This piece joins a gearmotor's shaft to a hobby wheel. Zero is the shaft's front end, forward positive.

The shaft is 5.97 mm across, 5.4 mm over a flat that runs from -12 to 0. A clip 11 mm across sits on it, its front at -14.4 mm. The wheel has a 12 mm hexagon socket, 5 mm deep, with its mouth at 2.5 and its floor at 7.5 mm. Beyond the floor is a 2 mm web with a 4.5 mm hole, through which an M4 × 8 screw must pull the wheel on.

It passes 0.44 N m, reversing all the time, and the wheel's load of 20 N acts at 6 mm. Builders fit and remove it with hand tools, and it gets damp now and then. 50,000 a year.

The wheel end is a hexagon, so I turn the piece from drawn brass hexagon bar, 11.9 mm across flats. Brass cuts fast and doesn't rust. The flats need no milling, and 0.1 mm of play lets the wheel slide on. The front 1 mm tapers to 11 mm as a lead-in.

It is 18 mm long: the front meets the socket's floor and the rear reaches 10.5 mm back over the shaft, 3.9 mm clear of the clip. The 6 mm bore is 11.5 mm deep, so the shaft never bottoms. An M4 thread runs on from there to the front.

Two radial M2.5 threads, 120° apart and 4.5 mm from the rear, take set screws, one on the shaft's flat. At 440 N mm that screw's edge, about 0.75 mm off the axis, takes some 590 N; a 3 mm long screw engages 2.4 mm of thread, so that is roughly 62 MPa in shear. The round end is turned to 11.5 mm.

CAD program (CadQuery, mm):

```python
"""Coupling. z = 0 is its rear end, at -10.5 mm in the brief; z runs forward."""

from math import sqrt
import cadquery as cq

SHAFT_BORE = 6
HEX_AF = 11.9
COUPLING_D = 11.5
COUPLING_L = 18
ROUND_L = 10.3
CONE_L = 1.7
COUPLING_CHAMFER = 0.4
HEX_END_D = 11
HEX_END_L = 1
COUPLING_BORE_L = 11.5
WHEEL_M = 4
SET_M = 2.5
SET_Z = 4.5
SET_ANGLES = (-90, 30)


def drilled(d, depth):
    """A blind hole up from z = 0, with the drill's point."""
    return (
        cq.Workplane("XZ")
        .polyline([(0, 0), (d / 2, 0), (d / 2, depth), (0, depth + 0.3 * d)])
        .close()
        .revolve(360, (0, 0, 0), (0, 1, 0))
    )


r, corner, c = COUPLING_D / 2, HEX_AF / sqrt(3), COUPLING_CHAMFER

hexagon = (
    cq.Workplane("XY")
    .transformed(rotate=(0, 0, 30))
    .polygon(6, 2 * corner)
    .extrude(COUPLING_L)
)

coupling = (
    cq.Workplane("XZ")
    .polyline([
        (0, 0),
        (r - c, 0),
        (r, c),
        (r, ROUND_L),
        (corner, ROUND_L + CONE_L),
        (corner, COUPLING_L - HEX_END_L),
        (HEX_END_D / 2, COUPLING_L),
        (0, COUPLING_L),
    ])
    .close()
    .revolve(360, (0, 0, 0), (0, 1, 0))
    .intersect(hexagon)
    .cut(drilled(SHAFT_BORE, COUPLING_BORE_L))
    .cut(cq.Workplane("XY").circle(WHEEL_M / 2).extrude(COUPLING_L))
)

for angle in SET_ANGLES:
    set_hole = (
        cq.Workplane("YZ", origin=(0, 0, SET_Z))
        .circle(SET_M / 2)
        .extrude(COUPLING_D)
        .rotate((0, 0, 0), (0, 0, 1), angle)
    )
    coupling = coupling.cut(set_hole)

result = coupling
```
